- A quadcopter's electronics draw cooling air from the open bay behind the camera. This part lets the air in and keeps fingertips and grass out below z 46.
- Datum: x from the centreline, z up from the ground; the part stands upright across the body.
- It drops from above into two grooves, 1.2 mm wide at the foot and 1.4 mm at the mouth, whose ends lie at x ±18.2. Their closed feet rise outward from x ±16.5, z 16.5, 6 mm for every 4.4. Their mouths are at z 26.
- The floor between the grooves is at z 11.6 out to x ±15.2. From there it rises outward, as steeply as the grooves' feet.
- A fixed ceiling comes down at z 60.5 once the body is closed.
- A flat cable 2 mm wide must cross the part near the centreline, at about z 57.
- Open area for air: at least 300 mm².
- Load: air drag only. Yearly need: 50,000.

Nothing pushes on this part, so a flat plate is enough: ABS, 1 mm thick, injection moulded. It needs no screws. The grooves hold its edges, and the ceiling stops it 0.1 mm above its top at z 60.4.

The plate is 36 mm wide, and its lower corners rest on the rising feet of the grooves. Under it a gap stays open, 1 mm in the middle and about 2 mm at the sloping corners, too narrow for a fingertip. Air passes through 18 slots in two columns of nine. Each slot is 12.8 x 1.5 mm with round ends, about 18.7 mm², which gives 337 mm² in all. The slots are too narrow for a fingertip. Bars of 1.5 mm remain between the rows and one of 2 mm up the middle.

The top edge has a notch 16 mm wide, down to z 53.5. The flat cable crosses there, and the two horns beside the notch still reach up to the ceiling.

CAD program (build123d, mm):

```python
"""Grille."""

import math
from build123d import *

SKIN = 1.2
RIB = 1
PLAY = 0.1
HATCH_FLOOR = 61.7
GRILLE_Y, GRILLE_HALF, GRILLE_FOOT, GRILLE_SLOTS = -46, 18, 12.6, range(17, 42, 3)  # lets the air in behind the gimbal


def flipped(corners):
    return [(-c[0], *c[1:]) for c in reversed(corners)]


def both(half):
    """A whole outline from its half on the +x side."""
    return half + flipped([c for c in half if c[0]])


def pairs(spots):
    return [(side * x, y) for x, y in spots for side in (1, -1)]


def grown(corners, by):
    """The corners (x, y, radius) of an outline, moved outward."""
    spots = [Vector(c[0], c[1]) for c in corners]
    hand = math.copysign(1, sum(a.cross(b).Z for a, b in zip(spots, spots[1:] + spots[:1])))
    out = []
    for before, here, after, corner in zip(spots[-1:] + spots, spots, spots[1:] + spots[:1], corners):
        u, v = (here - before).normalized(), (after - here).normalized()
        moved = here + Vector(u.Y + v.Y, -u.X - v.X) * (hand * by / (1 + u.dot(v)))
        radius = corner[2] if len(corner) > 2 else 0
        out.append((moved.X, moved.Y, radius and max(radius + by * hand * math.copysign(1, u.cross(v).Z), 0.3)))
    return out


def outline(corners, z=0, grow=0):
    """A closed wire of lines and corner arcs."""
    corners = grown(corners, grow)
    spots, ends = [Vector(c[0], c[1], z) for c in corners], []
    for before, here, after, (_, _, radius) in zip(spots[-1:] + spots, spots, spots[1:] + spots[:1], corners):
        u, v = (before - here).normalized(), (after - here).normalized()
        half = math.radians(u.get_angle(v)) / 2
        run = radius / math.tan(half)
        ends.append((here + u * run, here + (u + v).normalized() * (radius / math.sin(half) - radius), here + v * run) if radius else (here,))
    edges = []
    for corner, following in zip(ends, ends[1:] + ends[:1]):
        edges += [Edge.make_three_point_arc(*corner)] if len(corner) == 3 else []
        edges += [Edge.make_line(corner[-1], following[0])] if (corner[-1] - following[0]).length > 1e-6 else []
    return Wire(edges)


FRONT = Plane.XZ  # outlines (x, z), drawn along -y
HATCH_UNDER = HATCH_FLOOR - SKIN
GRILLE_PLAN = both([(13.6, GRILLE_FOOT, 0.5), (GRILLE_HALF, GRILLE_FOOT + 6, 1), (GRILLE_HALF, 52, 1), (13, HATCH_UNDER - PLAY, 1), (8, HATCH_UNDER - PLAY), (8, 53.5, 1.5)])

with BuildPart() as grille:
    with BuildSketch(FRONT.offset(-GRILLE_Y - RIB)):
        add(Face(outline(GRILLE_PLAN)))
        with Locations(*pairs([(7.4, z) for z in GRILLE_SLOTS])):
            SlotOverall(12.8, 1.5, mode=Mode.SUBTRACT)
    extrude(amount=RIB)

result = grille.part
```
